- Catches the resist flung off a spinning wafer and leads it to a drain. It is lifted out for cleaning.
- Datum: spindle axis; heights from the wafer's underside.
- Wafers up to 150 mm; at least 20 mm of space round them.
- Deck: opening 206 mm, recess 218 mm. A gasket carries the rim's underside at +38.4; a seal ring, 208 to 216 mm, lies on top of the rim.
- Hub: a collar with a welding lip 64 mm across and 0.91 mm thick, upper face at -19.
- Drain: a 19.05 mm tube, welded in at radius 73.5 mm.
- Fixed tray underneath: its surface falls from -22.4 at radius 33 to -24.4 at radius 90.5, rises at 45° to -9.9 at radius 105, then stands vertical. Keep 1 mm clear.
- Photoresist, PGMEA, acetone, isopropanol; wiped and rinsed daily.
- Gasket load 74 N upwards on the rim.
- Annual need: 300.

Apart from its drain hole the bowl is round, so it is spun. Stainless steel 304 withstands the solvents, and the bowl is polished after welding so that resist wipes off. Its 0.91 mm thickness equals the collar's lip, which makes an even butt weld.

The wall is 195 mm inside and leaves 22.5 mm round a 150 mm wafer. Above it the mouth widens to 200 mm, which still clears the deck's opening by 2 mm.

The floor falls 3° from the hub to a gutter at the wall. The drain hole reaches out to radius 83 mm, where the gutter's 4 mm corner is lowest, so little liquid stays behind.

Near the floor the bowl steps in to 174 mm. A straight wall would be 98.4 mm in outside radius, and there the tray's 45° flank already stands 5 mm above the bowl's floor. The flat rim, 216 mm across, gives both the gasket and the lid's seal a face.

CAD program (FreeCAD, mm):

```python
"""Bowl. Spun; z = 0 is where the inside of its floor would meet the wall."""

import math
import FreeCAD as App
import Part
from FreeCAD import Vector


def sin(angle):
    return math.sin(math.radians(angle))


def cos(angle):
    return math.cos(math.radians(angle))


def tan(angle):
    return math.tan(math.radians(angle))


BOWL_T, BOWL_DEPTH, BOWL_RIM_D, BOWL_MOUTH_D, BOWL_D, BOWL_FLOOR_D = 0.91, 61.1, 216, 200, 195, 174
COLLAR_D, CROWN_D, FLOOR_FALL = 64, 66, 3  # the floor falls from its crown to a gutter round the wall
CROWN_H = (BOWL_FLOOR_D - CROWN_D) / 2 * tan(FLOOR_FALL)
BOWL_INSIDE = [(BOWL_RIM_D / 2, BOWL_DEPTH), (BOWL_MOUTH_D / 2, BOWL_DEPTH, 2), (BOWL_MOUTH_D / 2, 53, 2), (BOWL_D / 2, 50.5, 2), (BOWL_D / 2, 11, 5),
               (BOWL_FLOOR_D / 2, 8, 3), (BOWL_FLOOR_D / 2, 0, 4), (CROWN_D / 2, CROWN_H, 20), (COLLAR_D / 2, CROWN_H)]  # radius, height, bend radius
DRAIN_CIRCLE, DRAIN_ANGLE = 147, 210
DRAIN_X, DRAIN_Y = DRAIN_CIRCLE / 2 * cos(DRAIN_ANGLE), DRAIN_CIRCLE / 2 * sin(DRAIN_ANGLE)
DRAIN_D = 19.05


def outline(corners):
    """A face through corners (point, radius); a radius other than 0 rounds that corner."""
    path = []
    for (before, _), (point, radius), (after, _) in zip(corners[-1:] + corners[:-1], corners, corners[1:] + corners[:1]):
        if radius:
            back, on = (before - point).normalize(), (after - point).normalize()
            half = math.degrees(back.getAngle(on)) / 2
            reach = radius / tan(half)
            middle = point + (back + on).normalize() * (radius / sin(half) - radius)
            path.append((point + back * reach, middle, point + on * reach))
        else:
            path.append((point,))
    edges = []
    for here, there in zip(path, path[1:] + path[:1]):
        if len(here) == 3:
            edges.append(Part.Arc(*here).toShape())
        edges.append(Part.LineSegment(here[-1], there[0]).toShape())
    return Part.Face(Part.Wire(edges))


def bent(corners, thickness):
    """The section, in XZ, of a bent sheet whose metal lies left of the line through corners; a third number is that bend's inside radius."""
    normal = Vector(0, -1, 0)
    points = [Vector(c[0], 0, c[1]) for c in corners]
    ways = [(b - a).normalize() for a, b in zip(points, points[1:])]
    near, far = [], []
    for corner, point, before, after in zip(corners, points, ways[:1] + ways, ways + ways[-1:]):
        across = point + normal.cross(before + after) * (thickness / (1 + before.dot(after)))
        near_radius = far_radius = 0
        if len(corner) == 3:
            near_radius, far_radius = corner[2], corner[2] + thickness
            if before.cross(after).dot(normal) > 0:
                near_radius, far_radius = far_radius, near_radius
        near.append((point, near_radius))
        far.append((across, far_radius))
    return outline(near + far[::-1])


bowl = bent(BOWL_INSIDE, BOWL_T).revolve(Vector(0, 0, 0), Vector(0, 0, 1), 360)
# the drain, in the gutter
drain = Part.makeCylinder(DRAIN_D / 2, 2 * BOWL_DEPTH, Vector(DRAIN_X, DRAIN_Y, -BOWL_DEPTH))

result = bowl.cut(drain)
Part.show(result)
```
